Both drive wheels of a small toy robot need grip on hard floors, which makes 400,000 pieces a year. The plastic rim is 24 mm across and at least 6 mm long, with a 26 mm flange at its inner end. The rolling diameter should come out between 27.5 and 29 mm. A wheel carries about 1.5 N in play and up to 17 N when a child leans on the toy and drags it. The piece must stay on without glue, be fitted by hand, and not mark floors.

Grip, a hand fit and no glue call for a soft ring that is smaller than its rim. TPE gives that and moulds in the short cycle of a thermoplastic, with no curing.

The bore is 23.4 mm, so the ring stretches by 0.6 mm, or 2.6%, when it is pushed over the 24 mm rim. A load on the floor presses the ring on its rim as hard as on the ground, and the stretch adds to that. But the floor pulls at a radius of 14.25 mm and the rim holds at 12 mm, so with like friction on both sides the stretch must add 19% of the load: 0.3 N in play and 3.2 N at 17 N. In a TPE of about 60 Shore A, with a modulus near 3.5 MPa, it presses with some 6 N all round, so a new ring slips on the floor before it creeps on the rim. Once the TPE has relaxed by half, some 3 N are left. That is ample in play, but the hardest drag may then turn the ring a little on its rim, though not pull it off.

The outside is moulded at 28 mm and grows by about half a millimetre once fitted, still inside the range. The width of 5.6 mm fits the shorter rim, with the flange as the stop. Both outer edges are rounded by 0.8 mm. The ring is the same from either side, so it fits both wheels.

The part in CadQuery (millimetres):

```python
"""Tyre."""

import cadquery as cq

WHEEL_D, WHEEL_W, TRACK, TYRE_T, TYRE_STRETCH = 28, 7, 70, 2, 0.6

WHEEL_X = (TRACK - WHEEL_W) / 2


def make_tyre():
    return (
        cq.Workplane("XY", origin=(0, 0, WHEEL_X + 1))
        .circle(WHEEL_D / 2)
        .extrude(WHEEL_W - 0.4 - 1)
        .edges("%CIRCLE")
        .fillet(0.8)
        .faces(">Z")
        .workplane()
        .hole(WHEEL_D - 2 * TYRE_T - TYRE_STRETCH)
    )


result = make_tyre()
```
